This is the middle one of five wires that run across a fruit basket, down one side, along the floor and up the other. Heights are from the deck on which the basket stands; widths are from its centre.

- Deck: the wire lies on it. Eight other wires cross on top of it, and a pad clamps them all down.
- Floor corners: 104 either side.
- Rim: a 4 mm round wire, centred 155 either side at height 194. This wire must hang on it from inside and be welded to it.
- Two hoops are welded to the outside of its legs, so the legs must be straight.
- Load: the pad takes the fruit's weight; the fruit pushes each leg outward with about 4 N, 62 above the floor.
- Wet with juice and rain. Make one.

All its bends can lie in one plane, so this is a simple bending job: about 643 mm of 2.5 mm stainless 304 wire, formed as a wide U with hooked ends.

The floor part is 208 between corners, bent on a 5 mm centreline radius. From there each leg leans out by about 14° and stays straight to the rim, so both hoops can lie against it. The end passes over the 4 mm rim on a centreline radius of 3.25, which fits it without a gap, and turns down outside for 10 mm. The hook holds the rim in place for welding, and the cut end points down, away from the fruit and from hands reaching in.

If the hoops gave no help, 4 N at 62 mm would put 248 / 1.53 = 160 MPa into the wire at the floor, still below the yield of 304.

CAD program (FreeCAD, mm):

```python
"""Long wire A, along x. z = 0 is the centreline of its floor part, 1.25 above the deck; SILL, DECK_Z, RIM_Z and WIRE_Z are heights above the ground."""

import math
import FreeCAD as App
import Part
from FreeCAD import Vector

SHEET = 1.0
SILL = 80
DECK_Z = SILL + SHEET
RIM_Z = 275
RIM = (105, 155)
BASKET_FLOOR = (72, 104)
WIRE = 2.5
RIM_WIRE = 4
WIRE_BEND = 5
HOOK_TAIL = 10
TOP_PITCH = 36
FLOOR_PITCH = 23
WIRE_Z = (DECK_Z + 1.5 * WIRE, DECK_Z + 0.5 * WIRE)


def wire_lean(axis, k):
    """Angle off upright of the wire that spans this axis, k pitches from the middle."""
    return math.atan2(k * (TOP_PITCH - FLOOR_PITCH), RIM_Z - WIRE_Z[axis])


def wire_shape(axis, k):
    """Of one wire, in its own plane: height of the rim, radius of the hook, slope of the leg, length of the leg to the floor's corner."""
    lean = wire_lean(axis, k)
    height, hook = (RIM_Z - WIRE_Z[axis]) / math.cos(lean), (RIM_WIRE + WIRE) / 2 / math.cos(lean)
    out = RIM[axis] - BASKET_FLOOR[axis]
    reach = math.hypot(out, height)
    return height, hook, math.atan2(out, height) - math.asin(hook / reach), math.sqrt(reach**2 - hook**2)


axis = 1
k = 0

(height, hook, slope, leg), rim, foot = wire_shape(axis, k), RIM[axis], BASKET_FLOOR[axis]
top = (foot + leg * math.sin(slope), leg * math.cos(slope))

# The bend between floor and leg starts and ends this far from their corner
turn = math.pi / 2 - slope
setback = WIRE_BEND * math.tan(turn / 2)

# One half of the path, from the hook's tail to the floor
half = [
    Vector(rim + hook, 0, height - HOOK_TAIL),
    Vector(rim + hook, 0, height),
    Vector(rim, 0, height + hook),
    Vector(top[0], 0, top[1]),
    Vector(foot + setback * math.sin(slope), 0, setback * math.cos(slope)),
    Vector(foot - setback + WIRE_BEND * math.sin(turn / 2), 0, WIRE_BEND * (1 - math.cos(turn / 2))),
    Vector(foot - setback, 0, 0),
]
points = half + [Vector(-p.x, 0, p.z) for p in reversed(half)]

# Straight parts and arcs take turns
edges = []
for i in range(0, 12, 3):
    edges.append(Part.LineSegment(points[i], points[i + 1]).toShape())
    edges.append(Part.Arc(points[i + 1], points[i + 2], points[i + 3]).toShape())
edges.append(Part.LineSegment(points[12], points[13]).toShape())
path = Part.Wire(edges)

profile = Part.Wire([Part.makeCircle(WIRE / 2, points[0], Vector(0, 0, 1))])
wire = path.makePipeShell([profile], True, False)

result = wire
Part.show(result)
```
